Under each end of a robot's deck, a skirt must hide a depth camera and let it see out. The deck is 574 x 540 mm with R100 corners; from its centre, x toward the end, M4 threads in its underside lie at (276, ±110) and (168, ±259), and the side skirts begin at x = 115. The camera reaches 30 mm below the deck; its face is at x = 267, with lenses out to y = ±28, 19 mm below the deck, and a dark pane of 240 x 43 mm is bonded over the skirt's flat end. A lidar's top lies 51 mm below the deck and must stay uncovered; the yearly need is 300.

The skirt is one strip of 1.5 mm 5052-H32, laser cut, flanged and rolled round both corners to the deck's R100. It reaches 40 mm below the deck, which hides the camera and stays 11 mm above the lidar's top.

Flanges 18 mm wide carry the four 4.5 mm screw holes. They run only along the straight stretches and stop 4 mm before the corners, because an inward flange on the curve would wrinkle without a forming tool. Reliefs 4.5 mm high part the flanges from the curved wall.

The camera's opening is 110 x 23 mm. From the outer lens, 20 mm behind the outside face, it leaves a view of about 53 degrees outward. The bonded pane covers the opening. Each end stops 0.25 mm short of the joint with the side skirt. The strip is powder coated.

The part in build123d (millimetres):

```python
"""End band. Origin on the robot's axis, at the band's top."""

from build123d import *

X = Vector(1, 0, 0)
Z = Vector(0, 0, 1)
BOTH = (-1, 1)
CLEAR = {3: 3.4, 4: 4.5, 5: 5.5, 6: 6.6, 8: 9}
LENGTH, WIDTH, CORNER = 574, 540, 100
END, SIDE = LENGTH / 2, WIDTH / 2
SKIN, SEAM = 1.5, 0.5
BAND_Z = 271
DECK_Z = 311
BAND_SEAM_X, BAND_FLANGE, BAND_SCREW = 115, 18, 11
END_BAND_SCREWS = [(END - BAND_SCREW, s * 110) for s in BOTH] + [(168, s * (SIDE - BAND_SCREW)) for s in BOTH]


def seats(points, way):
    """Places for screws that bear at these points and go in along way."""
    return [Plane(Vector(p), z_dir=-way).location for p in points]


def level(points, z):
    return [(x, y, z) for x, y in points]


def block(x0, x1, y0, y1, z0, z1, mode=Mode.ADD):
    with Locations(((x0 + x1) / 2, (y0 + y1) / 2, (z0 + z1) / 2)):
        Box(abs(x1 - x0), abs(y1 - y0), abs(z1 - z0), mode=mode)


def pegs(points, way, d, length, mode=Mode.ADD):
    with Locations(*seats(points, way)):
        Cylinder(d / 2, length, align=(Align.CENTER, Align.CENTER, Align.MAX), mode=mode)


def holes(points, way, d, depth):
    pegs(points, way, d, depth, Mode.SUBTRACT)


def bent(plane, line, t, r):
    """Section of a bent strip: one face follows line, the metal lies to its left, the bends have the inner radius r."""
    face = [Vector(p) for p in line]
    ways = [(b - a).normalized() for a, b in zip(face, face[1:])]
    back = [p + Z.cross(a + b) * (t / (1 + a.dot(b))) for p, a, b in zip(face, [ways[0], *ways], [*ways, ways[-1]])]
    lefts = [a.cross(b).Z > 0 for a, b in zip(ways, ways[1:])]
    with BuildSketch(plane) as section:
        with BuildLine():
            FilletPolyline(*face, radius=[r + t * left for left in lefts])
            FilletPolyline(*back, radius=[r + t * (not left) for left in lefts])
            Line(face[0], back[0])
            Line(face[-1], back[-1])
        make_face()
    return section.sketch


BAND_H = DECK_Z - BAND_Z

x, flat_x, flat_y, relief = BAND_SEAM_X + SEAM / 2, END - CORNER - 4, SIDE - CORNER - 4, 3 * SKIN
with BuildPart() as band:
    extrude(bent(Plane.XY.offset(-BAND_H), [(x, -SIDE), (END, -SIDE), (END, SIDE), (x, SIDE)], SKIN, CORNER - SKIN), BAND_H - 1, dir=Z)
    block(x, flat_x + SKIN, -SIDE, SIDE, -relief, 0, Mode.SUBTRACT)
    block(flat_x, END, -flat_y - SKIN, flat_y + SKIN, -relief, 0, Mode.SUBTRACT)
    extrude(bent(Plane.XZ, [(END, -relief), (END, 0), (END - BAND_FLANGE, 0)], SKIN, SKIN), flat_y, both=True)
    extrude(bent(Plane.YZ.offset(x), [(SIDE, -relief), (SIDE, 0), (SIDE - BAND_FLANGE, 0)], SKIN, SKIN), flat_x - x, dir=X)
    extrude(bent(Plane.YZ.offset(x), [(BAND_FLANGE - SIDE, 0), (-SIDE, 0), (-SIDE, -relief)], SKIN, SKIN), flat_x - x, dir=X)
    block(END - SKIN, END, -55, 55, -BAND_H + 8, -9, Mode.SUBTRACT)  # the camera looks out here
    holes(level(END_BAND_SCREWS, 0), -Z, CLEAR[4], SKIN)

result = band.part
```
